Exchangeable tools slide down onto a robot arm's wrist. Its bracket is split lengthwise; design the near half, 1,500 a year. Datum: lower pivot axis, x forward, y up, z out from the split.
- Pivots at (0, 0) and (24.1, 28.7): 5 mm pins with M3 threads in their ends, at z = 11.8 and 16; bearings ending at z = 6. The parts that swing there reach z = 10 and 11 and surround the bearings; beyond these they leave 10.2 and 13 mm round the axes.
- Tool tongue: 18 mm wide, neck 12 mm, flanks at 45°, running back from x = 59.5 at the neck, at y = 29. Neck and flanks lean 0.6° forward going up, and the tool slides along them. Its back steps from x = 52 to 48 by a 30° wedge between y = 16.5 and 23.5. It must seat without play.
- A latch, 7.2 x 4.8 mm, slides along z at (36, 13.5). Its finger, 4.8 mm high, reaches forward to x = 49.3 and at most to z = 1.5. It presses down on a catch on the tongue's back, which lies up to 4 mm inside the other half.
- Other half: M3 thread at (35, 23.5).
- A plastic housing, the socket, inside at z = 14, screws up against y = -9.6 with M2.5 at x = 37.5, z = 8. Its front wall, inside at x = 60.2 at y = 29, leans as the tongue does. Above y = 4, behind x = 42, it is open, with an 8 mm radius in the corner.
- A flat cable, 6 mm wide, passes below the tongue, held down by a pad, 8 mm across and 6 mm thick, that is glued to this half.

Load: 0.6 N m, nose down.

The swinging parts surround their bearings, so the bracket has to reach in from both sides with small bosses. It could not be slid over them in one piece, and that is why it is split. Each half is milled from aluminium and anodised black.

Behind x = 31 it is mostly a thin cheek, from z = 11.5 to 13.8 inside the housing and out to 16 where the housing is open. In front it is a solid block with the tool's seat.

The seat touches the tongue only on the 45° flank and the 30° wedge; everywhere else it has 0.3 mm of room. Pushed down, the wedge drives the flanks together and the play disappears, even if the tongue's thickness varies a little.

The latch runs in a hole 0.15 mm larger all round. A low tunnel passes the cable. Pins are held by countersunk M3 screws, and the M3 screw that joins the halves has its head sunk in this one.

The model, in CadQuery:

```python
"""Wrist bracket."""

import math
import cadquery as cq

FAN_R = 37.5
FRONT_ANGLE = 50


def polar(r, angle, x=0.0, y=0.0):
    return x + r * math.cos(math.radians(angle)), y + r * math.sin(math.radians(angle))


FRONT_PIVOT = polar(FAN_R, FRONT_ANGLE)
LEAST_DRAFT = 0.6
LEAD = 0.3
PITCH = {2: 0.4, 2.5: 0.45, 3: 0.5, 4: 0.7}
CLEAR = {2: 2.4, 2.5: 2.9, 3: 3.4, 4: 4.5}
SUNK_HEAD = {2.5: 5.6, 3: 6.72, 4: 8.96}
PIN_D = 5
RING_D = 6.4
KNUCKLE_Z = 6
WRIST_Z, WRIST_IN, WRIST_HIDDEN, WRIST_BOSS, WRIST_TOP, WRIST_LOW = 16, 11.5, 13.8, 18, 29, -13
SOCKET_FRONT = 62
SOCKET_WALL = 1.8
WINDOW_CORNER = (42.5, 4)
WRIST_SCREW = (35, 23.5)
LATCH_AT = (36, 13.5)
LATCH_SIZE = (7.2, 4.8)
LATCH_TAKE_UP = 3
LATCH_EDGE = -1.5
CATCH_WAY = 4.4
SEAT_Y = (0.5, WRIST_TOP)
SEAT_Z = 12.5
SOCKET_BOSS = 1.6
TUNNEL = (-5.3, 1.7)
BLOCK_X = (31, 44)
SOCKET_SCREW = (37.5, 8)
TONGUE_X = 48
TONGUE_Z = 9
TONGUE_WEDGE = 30
NECK_Z = 6
DOVETAIL = 2.5
WEDGE_Y = (16.5, 23.5)  # 0.2 of error in the tongue's thickness moves the tool 0.34 up or down


def prism(points, z0, z1):
    return cq.Workplane("XY", origin=(0, 0, z0)).polyline(points).close().extrude(z1 - z0)


def oblong(x0, x1, y0, y1, z0, z1):
    return prism([(x0, y0), (x1, y0), (x1, y1), (x0, y1)], z0, z1)


def disc(d, z0, z1, x=0.0, y=0.0):
    return cq.Workplane("XY", origin=(x, y, z0)).circle(d / 2).extrude(z1 - z0)


def round_corner(body, r, x, y, z):
    """Round the upright edge whose middle is at x, y, z."""
    return body.edges(cq.selectors.NearestToPointSelector((x, y, z))).fillet(r)


def hole(origin, *steps, on="XZ"):
    """A round hole's tool along the plane's y, through the steps (diameter, height)."""
    points = [(0, steps[0][1]), *[(d / 2, z) for d, z in steps], (0, steps[-1][1])]
    return cq.Workplane(on, origin=origin).polyline(list(dict.fromkeys(points))).close().revolve(360, (0, 0, 0), (0, 1, 0))


def point(d, z, way):
    return (d, z), (0, z + way * d / 2 * math.tan(math.radians(20)))


def tapped(d, mouth, end):
    """The steps of a blind thread: the core hole runs on two and a half pitches."""
    way, core = math.copysign(1, end - mouth), round(d - PITCH[d], 2)
    return (d, mouth), (d, end), (core, end), *point(core, end + way * 2.5 * PITCH[d], way)


def sunk(d, face, end, bore):
    return (SUNK_HEAD[d], face), (bore, face + math.copysign((SUNK_HEAD[d] - bore) / 2, end - face)), (bore, end)


def slope(height, angle):
    return abs(height) * math.tan(math.radians(angle))


# its z runs up the socket's front, its y along -z
ALONG_SOCKET = cq.Plane(
    origin=(SOCKET_FRONT, WRIST_TOP, 0),
    xDir=(*polar(1, -LEAST_DRAFT), 0),
    normal=(*polar(1, 90 - LEAST_DRAFT), 0),
)


def socket_window(gap, z0, z1):
    x, y = WINDOW_CORNER
    window = prism([(-20, y + gap), (x - gap - 0.3, y + gap), (x - gap, WRIST_TOP + 10), (-20, WRIST_TOP + 10)], z0, z1)
    return round_corner(window, 8, x - gap - 0.3, y + gap, (z0 + z1) / 2)


def socket_face(y, inset=0.0):
    """Where the socket's front wall stands at that height."""
    return SOCKET_FRONT - slope(WRIST_TOP - y, LEAST_DRAFT) - inset, y


def tongue_back(y, inset=0.0):
    """Upright above and below its wedge."""
    return TONGUE_X + slope(WEDGE_Y[1] - min(max(y, WEDGE_Y[0]), WEDGE_Y[1]), TONGUE_WEDGE) + inset, y


def dovetail(gap, low, high):
    """Half of the tool's tongue and neck between those heights; with a gap, its room in the bracket."""
    side, neck_z, foot = TONGUE_Z + gap, NECK_Z + gap, -DOVETAIL - gap
    plan = [(-20, 0), (1, 0), (1, -neck_z), (foot, -neck_z), (foot + neck_z - side, -side), (-20, -side)]
    wedge = [(tongue_back(y, -gap)[0], y + gap / slope(1, TONGUE_WEDGE)) for y in WEDGE_Y[::-1]]
    profile = [tongue_back(low, -gap), (SOCKET_FRONT + 5, low), (SOCKET_FRONT + 5, high), tongue_back(high, -gap), *wedge]
    return (
        cq.Workplane(ALONG_SOCKET)
        .workplane(offset=-40)
        .polyline(plan)
        .close()
        .extrude(50)
        .intersect(prism(profile, 0, side))
    )


def wrist_shell():
    """What both halves of the wrist bracket have."""
    floor = WRIST_LOW + SOCKET_WALL
    px, py = FRONT_PIVOT

    body = prism(
        [
            (-3, 3),
            (-3, -3),
            (8, floor),
            (BLOCK_X[0] - 2.5, floor),
            (BLOCK_X[0], floor + SOCKET_BOSS),
            (BLOCK_X[1], floor + SOCKET_BOSS),
            (BLOCK_X[1], WRIST_TOP),
            (px - 2.5, WRIST_TOP),
            (6, 7.5),
        ],
        0,
        WRIST_Z,
    )
    body = round_corner(body, 6, 8, floor, WRIST_Z / 2)
    body = round_corner(body, 12, 6, 7.5, WRIST_Z / 2)
    body = body.union(disc(9, 0, WRIST_Z)).union(disc(11, 0, WRIST_Z, px, py))

    # only the part in the socket's window rises above WRIST_HIDDEN
    room = oblong(-20, 60, -20, 40, 0, WRIST_HIDDEN).union(socket_window(0.1, WRIST_HIDDEN, WRIST_Z))
    body = body.intersect(room).union(disc(11, WRIST_Z, WRIST_BOSS, px, py))

    # room for the knuckles
    body = body.cut(oblong(-10, BLOCK_X[0], -20, 40, 0, KNUCKLE_Z + 0.4))
    body = body.cut(
        oblong(-10, BLOCK_X[0], -20, 40, KNUCKLE_Z + 0.4, WRIST_IN)
        .cut(disc(11, KNUCKLE_Z, WRIST_IN + 1, px, py))
        .cut(oblong(px, BLOCK_X[0] + 1, py - 5.5, WRIST_TOP, KNUCKLE_Z, WRIST_IN + 1))
    )
    body = body.union(disc(RING_D, KNUCKLE_Z, KNUCKLE_Z + 0.4, px, py))
    body = body.union(disc(RING_D + 0.4, KNUCKLE_Z, WRIST_IN))

    low, high = SEAT_Y  # the tool's seat, with a way for its catch
    seat = prism(
        [
            (BLOCK_X[1] - 1, low - 2),
            (BLOCK_X[1], low - 2),
            (BLOCK_X[1], low),
            socket_face(low, SOCKET_WALL + LEAD),
            socket_face(high, SOCKET_WALL + LEAD),
            (BLOCK_X[1] - 1, high),
        ],
        0,
        SEAT_Z,
    )
    body = body.union(round_corner(seat, 1.7, BLOCK_X[1], low, SEAT_Z / 2))
    body = body.cut(dovetail(LEAD, low - 1, high + 1))
    body = body.cut(oblong(BLOCK_X[1], SOCKET_FRONT, low - 2, high, 0, CATCH_WAY))
    body = body.cut(oblong(BLOCK_X[0] - 1, BLOCK_X[1] + 1, *TUNNEL, 0, CATCH_WAY))  # the tool cable's way

    body = body.cut(hole((px, py, 0), *sunk(3, WRIST_BOSS, KNUCKLE_Z, PIN_D)))
    body = body.cut(hole((0, 0, 0), *sunk(3, WRIST_HIDDEN, KNUCKLE_Z, PIN_D)))
    thread = tapped(2.5, floor + SOCKET_BOSS, floor + SOCKET_BOSS + 7.5)
    return body.cut(hole((SOCKET_SCREW[0], 0, SOCKET_SCREW[1]), *thread, on="XY"))


def latch_plan(gap, z0, z1):
    (x, y), length, width = LATCH_AT, LATCH_SIZE[0] + 2 * gap, LATCH_SIZE[1] + 2 * gap
    plan = oblong(x - length / 2, x + length / 2, y - width / 2, y + width / 2, z0, z1)
    return plan.edges("|Z").fillet(2.2 + gap)


def latch_way(depth):
    """Room for the latch's finger to travel in."""
    (x, y), half = LATCH_AT, LATCH_SIZE[1] / 2 + 0.15
    return oblong(x, tongue_back(y, 2)[0], y - half, y + half, 0, depth).edges("|Z").fillet(2.1)


result = (
    wrist_shell()
    .cut(hole((*WRIST_SCREW, 0), (CLEAR[3], 0), (CLEAR[3], 8), (6, 8), (6, WRIST_Z)))
    .cut(latch_plan(0.15, 0, WRIST_Z))
    .cut(latch_way(LATCH_EDGE + LATCH_TAKE_UP))
)
```
